- Hangs the rear of a mowing deck from its lift levers, one on each side.
- It stands on the deck's top, a 3 mm steel sheet, and is welded to it. The pin's axis is 45 mm above that face and runs across the machine.
- Pin: 12 mm, 28 mm long under its head. It also passes through an 8 mm lever, 1.5 mm away, and takes a 2.5 mm washer and a split pin.
- Each lever is 195 mm long, level at the highest cut and 42 degrees lower at the lowest. The front of the deck hangs on equal levers, in round holes.
- The rear levers can be set slightly higher or lower than the front ones, to level the deck. Nothing may bind then, at any height.
- Load: up to 865 N upright, 85 N sideways.
- Engine vibration, wet grass. 600 a year.

Setting the rear levers to another angle also moves their pins fore and aft, while the front pins hold the deck in place. So the hole is a level slot, 12.3 mm high, with 4 mm between its end centres. At the lowest cut a shift of 2 mm corresponds to about 2 mm of deck height, which is enough for levelling; higher up the same shift would allow more, but the levers keep their setting as the deck sinks, so the lowest cut sets the limit. The weight rests on the slot's straight edge.

The lug is laser cut from 8 mm S235. Lug, gap, lever and washer then take 20 mm of the 28 mm pin and leave 8 mm for the split pin. The pin touches the straight edge only along a line, 8 mm long. With 865 / 8 = 108 N/mm, a radius of 6 mm and 115 000 MPa for steel on steel, the peak pressure after Hertz is √(108 × 115 000 / (π × 6)) = 810 MPa. S235 begins to yield under such a line at about 400 MPa, so the edge beds in, and vibration will wear a hollow into it. The rear levers' setting makes up for the height lost, but the slot needs grease, and a look at its upper edge whenever the blades are serviced.

The foot is 90 mm long to spread the load along the thin deck. The plate tapers upward to a rounded head that ends 15 mm above the pin's axis, with almost 9 mm of metal over the slot.

CAD program (CadQuery, mm):

```python
"""Rear deck lug. The origin is on the pin's axis, x runs across the machine, and the deck's top is z = -45."""

import cadquery as cq

DECK_PIN_D = 12
LUG_HEIGHT = 45
DECK_LUG_T = 8
LUG_FOOT, LUG_SLOT = 45, 4  # half the foot's length; the slot lets the rear levers be set to level the deck

slot = (
    cq.Workplane("YZ")
    .slot2D(LUG_SLOT + DECK_PIN_D + 0.3, DECK_PIN_D + 0.3)
    .extrude(DECK_LUG_T, both=True)
)

part = (
    cq.Workplane("YZ")
    .polyline([
        (LUG_FOOT, -LUG_HEIGHT),
        (LUG_FOOT, 6 - LUG_HEIGHT),
        (13, 15),
        (-13, 15),
        (-LUG_FOOT, 6 - LUG_HEIGHT),
        (-LUG_FOOT, -LUG_HEIGHT),
    ])
    .close()
    .extrude(DECK_LUG_T / 2, both=True)
    .edges("|X").edges(">Z").fillet(14)
    .cut(slot)
)

result = part
```
